- Closes the back of a tilting drum and carries its cooling fan, wiring terminals and rear cap. Datum: the drum's axis.
- Fits a shell of 521.6 mm inside diameter.
- A spindle housing with a 76 mm nose passes through the middle. Six M6 screws on a 94 mm circle clamp the plate between the housing and a 110 mm wide cradle bar that crosses the front face.
- The cap behind has ten M4 screws at 205 mm radius. Its inner wall is at 189 mm and its gasket starts at 194 mm.
- Fan inside the cap: 120 mm square, 116 mm opening, M4 screws on a 105 mm square.
- Two terminal blocks on the front face, each with two M4 screws, 76 and 60 mm apart.
- One cable grommet (30 mm hole) and an M6 earth stud.
- Warm, greasy air. 300 a year.

Most of what this plate carries is held by M4 screws, and nuts behind it would be out of reach once the cap is on. So it is 4 mm stainless 304, thick enough to tap directly: nearly six turns of M4 thread.

It is a laser-cut disc of 521.4 mm, 0.1 mm clear all round in the shell, ready for welding. The middle hole is 76.3 mm and clears the housing's nose.

The fan has the least freedom. Its centre lies 118 mm below the axis. There its opening starts 5 mm beyond the edge of the cradle bar, and its outer corners, at 187 mm, just fit within the cap's 189 mm wall.

The terminal blocks take the free areas above and beside the fan, clear of the cradle. The cable hole and the earth stud sit at equal distances on either side of the upper block.

The model, in build123d:

```python
"""Rear plate. Welded into the shell's rear; it carries the fan, the terminals and the cap"""

from math import cos, radians, sin
from build123d import *

DUCT_D = 30
FAN_PITCH = 105
FAN_BORE = 116
DRUM_R = 262
SHELL_T = 1.2
CAP_SCREW_R = 205
CAP_SCREW_COUNT = 10
REAR_T = 4
DRUM_FAN_AT, DRUM_WAY_AT, DRUM_EARTH_AT = (0, -118), (120, 95), (-120, 95)  # on the rear plate
JUNCTION_AT = (0, 130)
JUNCTION_HOLES = (76, 0)
COIL_BLOCK_AT = (-110, -105)
COIL_BLOCK_HOLES = (0, 60)
HOUSING_NOSE = 76
HOUSING_PCD = 94
CLEAR = {3: 3.4, 4: 4.5, 5: 5.5, 6: 6.6, 8: 9, 10: 10.5}  # clearance holes


def grid(pitch, at=(0, 0)):
    """The two or four holes of a pattern."""
    return sorted({(at[0] + u * pitch[0] / 2, at[1] + v * pitch[1] / 2) for u in (-1, 1) for v in (-1, 1)})


def polar(radius, angles):
    return [(radius * cos(radians(a)), radius * sin(radians(a))) for a in angles]


HOUSING_SCREWS = polar(HOUSING_PCD / 2, range(0, 360, 60))
CAP_SCREWS = polar(CAP_SCREW_R, [(k + 0.5) * 360 / CAP_SCREW_COUNT for k in range(CAP_SCREW_COUNT)])
BLOCK_SCREWS = grid(JUNCTION_HOLES, JUNCTION_AT) + grid(COIL_BLOCK_HOLES, COIL_BLOCK_AT)
REAR_THREADS = CAP_SCREWS + BLOCK_SCREWS + grid((FAN_PITCH, FAN_PITCH), DRUM_FAN_AT)

holes = [(HOUSING_NOSE + 0.3, [(0, 0)]), (CLEAR[6], HOUSING_SCREWS), (4, REAR_THREADS), (FAN_BORE, [DRUM_FAN_AT]), (DUCT_D, [DRUM_WAY_AT]), (6, [DRUM_EARTH_AT])]
with BuildPart() as plate:
    with BuildSketch():
        Circle(DRUM_R - SHELL_T - 0.1)
        for d, places in holes:
            with Locations(*places):
                Circle(d / 2, mode=Mode.SUBTRACT)
    extrude(amount=REAR_T)

result = plate.part
```
